Design the top plate of a quadcopter frame, which carries the battery above the electronics. With the frame's centre as datum and y toward the tail, it rests on M3 posts at (±13.3, -67), (±12.3, -31), (±15.2, 31) and (±13.5, 61). Two upright cheeks, 1.5 mm thick at x = ±14.85, enter it with 6.3 mm tabs at y = -58.3 and -41.4, and a 19 mm wide camera swings up between them ahead of y = -46.

The battery presses with 37 N and is held by a 20 mm strap that must shift fore and aft. A 2.5 mm rubber pad, stuck on top from y = -10 to 59, keeps it off the screw heads and has the same tail vents as the plate. An antenna socket needs 6.5 mm at (0, 61); accessories use a 24 mm square of 2.5 mm holes centred on y = -7.2. Propeller discs of 178 mm turn about (±104, ±104), and the plate stays outside them in plan. Yearly need: 10,000, for outdoor use.

A flat plate full of openings suits routing, here from 2 mm carbon-epoxy sheet, with phenolic laminate for fit checks only. The nose is a fork with 19.6 mm between its prongs, so the camera clears by 0.3 mm a side. The prongs' rounded corners stay 5 mm outside the propeller discs.

Two 42 × 2 mm slots let the strap shift by about 22 mm. Where a window and two accessory holes lie between them, 17.8 mm of width is left. With the load at mid-span between posts 62 mm apart, (37 × 62 / 4) / (17.8 × 2² / 6) = 48 MPa against 500 MPa.

The windows pass the battery lead. The cheek slots are 7.3 × 1.6 mm with round ends, in which the tabs' corners wedge. Post holes are 3.2 mm with lead-ins on top, where the screws enter. Four short slots take ties, and the tail has three vents and a notch.

The part in CadQuery (millimetres):

```python
"""Deck."""

import cadquery as cq

PLATE_T = 2
CHEEK_T = 1.5
M3_CLEAR = 3.2
LEAD_IN = 0.3
TIE_HOLE_D = 2.5
NOSE_POST, FORE_POST, AFT_POST, TAIL_POST = (13.3, -67), (12.3, -31), (15.2, 31), (13.5, 61)
CAMERA_ROOM = 28.2  # a standard 19 mm camera in its 28 mm bracket
CHEEK_X = (CAMERA_ROOM + CHEEK_T) / 2
TAB_YS = (-58.3, -41.4)
TAB_SLOT_L, TAB_SLOT_W = 7.3, CHEEK_T + 0.1
WINDOW_CORNER_R = 0.9
FORK_HALF, FORK_Y, FORK_R = 9.8, -44.4, 2.5
PRONG_HALF, PRONG_END, PRONG_R = 17.1, -70.6, 3.5
DECK_HALF, DECK_TAIL_HALF = 19.6, 16.3
DECK_END, DECK_NOTCH_W, DECK_NOTCH_DEPTH, DECK_LOBE_R = 72.8, 9.2, 6, 1
DECK_SIDE = [(PRONG_HALF, -22, 20), (DECK_HALF, -15, 3), (DECK_HALF, 28, 5), (DECK_TAIL_HALF, 36.5, 20), (DECK_TAIL_HALF, 64, 3), (10.3, 66, 3), (8, DECK_END, 2)]
ANTENNA_D = 6.5  # SMA bulkhead socket
SLIT_Y, SLIT_L, SLIT_W = -35.8, 16.6, 1.6
WINDOW_YS, WINDOW, WINDOW_R = (-15.2, -0.5), (16.6, 9.8), 3
MOUNT_Y, MOUNT_PITCH = -7.2, 24
STRAP_SLOT_X, STRAP_SLOT_Y, STRAP_SLOT_L, SLOT_W = 15.8, 6.2, 42, 2  # for the standard 20 mm battery strap
TIE_SLOT_X, TIE_SLOT_Y, TIE_SLOT_PITCH, TIE_SLOT_L = 3.6, 14.5, 7.5, 4.4
DIAMOND = [(0, 22.8), (5, 36.3), (0, 43.2)]
VENT = [(1.3, 47.8), (11.3, 33.3), (9.6, 45), (1.3, 56.5)]


def both_sides(*points):
    return [(side * x, y) for x, y in points for side in (1, -1)]


def whole(half):
    """The right half of an outline, from nose to tail, and its mirror image back again."""
    return [*half, *[(-x, *rest) for x, *rest in reversed(half) if x]]


def rounded_plate(corners):
    """A plate from corners (x, y, radius), anticlockwise."""
    plate = cq.Workplane("XY").polyline([c[:2] for c in corners]).close().extrude(PLATE_T)
    for x, y, radius in corners:
        plate = plate.edges(cq.selectors.NearestToPointSelector((x, y, PLATE_T / 2))).fillet(radius)
    return plate


def window(points):
    return cq.Workplane("XY").polyline(points).close().extrude(PLATE_T).edges("|Z").fillet(WINDOW_CORNER_R)


def tail_vents():
    """The diamond and the two slanted vents that deck and pad share."""
    return window(VENT).mirror("YZ", union=True).union(window(whole(DIAMOND)))


POSTS = both_sides(NOSE_POST, FORE_POST, AFT_POST, TAIL_POST)
TAB_SLOTS = both_sides(*[(CHEEK_X, y) for y in TAB_YS])
TIE_SLOTS = both_sides(*[(TIE_SLOT_X, TIE_SLOT_Y + side * TIE_SLOT_PITCH / 2) for side in (1, -1)])

half = [(FORK_HALF, FORK_Y, FORK_R), (FORK_HALF, PRONG_END, PRONG_R), (PRONG_HALF, PRONG_END, PRONG_R), *DECK_SIDE]
notch_corners = cq.selectors.BoxSelector(
    (-DECK_NOTCH_W / 2 - 0.1, DECK_END - 0.1, 0),
    (DECK_NOTCH_W / 2 + 0.1, DECK_END + 0.1, PLATE_T),
)
deck = (
    rounded_plate(whole(half))
    .pushPoints([(0, DECK_END)])
    .slot2D(2 * DECK_NOTCH_DEPTH, DECK_NOTCH_W, 90)
    .cutThruAll()
    .edges("|Z")
    .edges(notch_corners)
    .fillet(DECK_LOBE_R)
)

windows = (
    cq.Workplane("XY")
    .pushPoints([(0, y) for y in WINDOW_YS])
    .rect(*WINDOW)
    .extrude(PLATE_T)
    .edges("|Z")
    .fillet(WINDOW_R)
)
deck = (
    deck.cut(windows)
    .cut(tail_vents())
    .pushPoints([(0, SLIT_Y)])
    .slot2D(SLIT_L, SLIT_W)
    .pushPoints(TAB_SLOTS)
    .slot2D(TAB_SLOT_L, TAB_SLOT_W, 90)
    .pushPoints(both_sides((STRAP_SLOT_X, STRAP_SLOT_Y)))
    .slot2D(STRAP_SLOT_L, SLOT_W, 90)
    .pushPoints(TIE_SLOTS)
    .slot2D(TIE_SLOT_L, SLOT_W, 90)
    .pushPoints([(0, TAIL_POST[1])])
    .circle(ANTENNA_D / 2)
    .cutThruAll()
)

# through holes with a lead-in
deck = (
    deck.copyWorkplane(cq.Workplane("XY", origin=(0, 0, PLATE_T)))
    .pushPoints(POSTS)
    .cskHole(M3_CLEAR, M3_CLEAR + 2 * LEAD_IN, 90)
)
deck = (
    deck.copyWorkplane(cq.Workplane("XY", origin=(0, MOUNT_Y, PLATE_T)))
    .rarray(MOUNT_PITCH, MOUNT_PITCH, 2, 2)
    .hole(TIE_HOLE_D)
)

result = deck
```
